We need a light brace low in the port side of a towed underwater frame, to steady the bow post fore and aft. Take the joint on the bow post's axis as datum. The after post's axis stands 1,705 mm aft and 130.4 mm inboard, and the joint there is 240 mm higher. A third post, 1,025 mm aft and 46.9 mm inboard, is in the way: pass it on its inboard side without touching. All three are upright 50 mm tubes of stainless 316 with 2.5 mm walls. The main rails take the 16 kN pull of a snag; allow a tenth of it, 1.6 kN, as push or pull along this brace. It works in sea water to 2,000 m and must drain on deck. One is needed a year.

The push decides the section, because the brace is long and thin. A 25 × 2 mm tube about 1,710 mm long buckles at π² × 193,000 × 9,628 / 1,710² = 6.3 kN with pinned ends, nearly four times the load. It is stainless 316 like the posts, so it can be welded to them and makes no corrosion couple.

Aimed straight at the after post's axis, it would cut 6 mm into the post between. I aim it 12 mm inboard of that axis, which alone would leave 1 mm of clearance. That is too little: a stock tube of this length may be 2.6 mm out of straight (0.15%), and could then touch the post. So its fore end also lies inboard, 10 mm from the bow post's axis, with the notch still centred on the post; that leaves 5 mm.

The tube is sawn to length and notched at both ends with a 50 mm hole saw. Holes of 8 mm through both walls let it flood and drain. The lower one lies only 28 mm from the sawn end, so that little water stays in the foot.

The model, in FreeCAD:

```python
"""Port long stay.

The sizes are set out with x aft, y to starboard and z up; the joint on the bow post's axis is at (755, -425, 620).
The finished solid has its origin 10 mm inboard of that joint, and runs along x.
"""

import math
import FreeCAD as App
import Part
from FreeCAD import Vector

PORT = -1
X, Y, Z = Vector(1, 0, 0), Vector(0, 1, 0), Vector(0, 0, 1)
TUBE, STAY = 50, 25  # tube diameters
WALL = 2
EAR = 9  # a notched end is sawn this far short of the axis of the tube that it meets
DRAIN, DRAIN_AT = 8, 90  # flood and drain holes through both walls, near the ends of each tube
LOW_DRAIN_AT = 28  # close to the foot of a sloping tube
NOSE_TOP_X, NOSE_TOP_Y = 380, 550
BOW_X, AUX_X = 755, 2460
TAPER = 7  # the central cage narrows aft by this angle a side
BOW_POST_Y = 425
STAY_Z, STAY_INSET = (620, 860), (10, 12)  # long stays: heights of their ends, and how far these lie inboard of their posts' axes, to clear the post between by 5
NOTCH_REACH = 70


def saddle(node, way, d=TUBE):
    """The notch for a tube that runs on through the node."""
    return Part.makeCylinder(d / 2, 2 * NOTCH_REACH, node - way * NOTCH_REACH, way)


def cage(x, side, z):
    """A point in a side of the central cage."""
    return Vector(x, side * (NOSE_TOP_Y - (x - NOSE_TOP_X) * math.tan(math.radians(TAPER))), z)


front, post = Vector(BOW_X, PORT * BOW_POST_Y, STAY_Z[0]), cage(AUX_X, PORT, STAY_Z[1])
fore, aft = (p - Y * (PORT * inset) for p, inset in zip((front, post), STAY_INSET))

# The stay's own frame: x along the tube, z as near upright as can be
length = (aft - fore).Length
along = (aft - fore).normalize()
across = Z.cross(along).normalize()
up = along.cross(across)
place = App.Placement(fore, App.Rotation(along, across, up, "XZY"))

start, end = EAR, length - EAR
outside = Part.makeCylinder(STAY / 2, end - start, X * start, X)
inside = Part.makeCylinder(STAY / 2 - WALL, end - start, X * start, X)
piece = outside.cut(inside)

to_piece = place.inverse().toMatrix()
for node in (front, post):
    piece = piece.cut(saddle(node, Z).transformed(to_piece))

for x in (start + LOW_DRAIN_AT, end - DRAIN_AT):
    piece = piece.cut(Part.makeCylinder(DRAIN / 2, STAY + 2, Vector(x, 0, -STAY / 2 - 1), Z))

result = piece
Part.show(result)
```
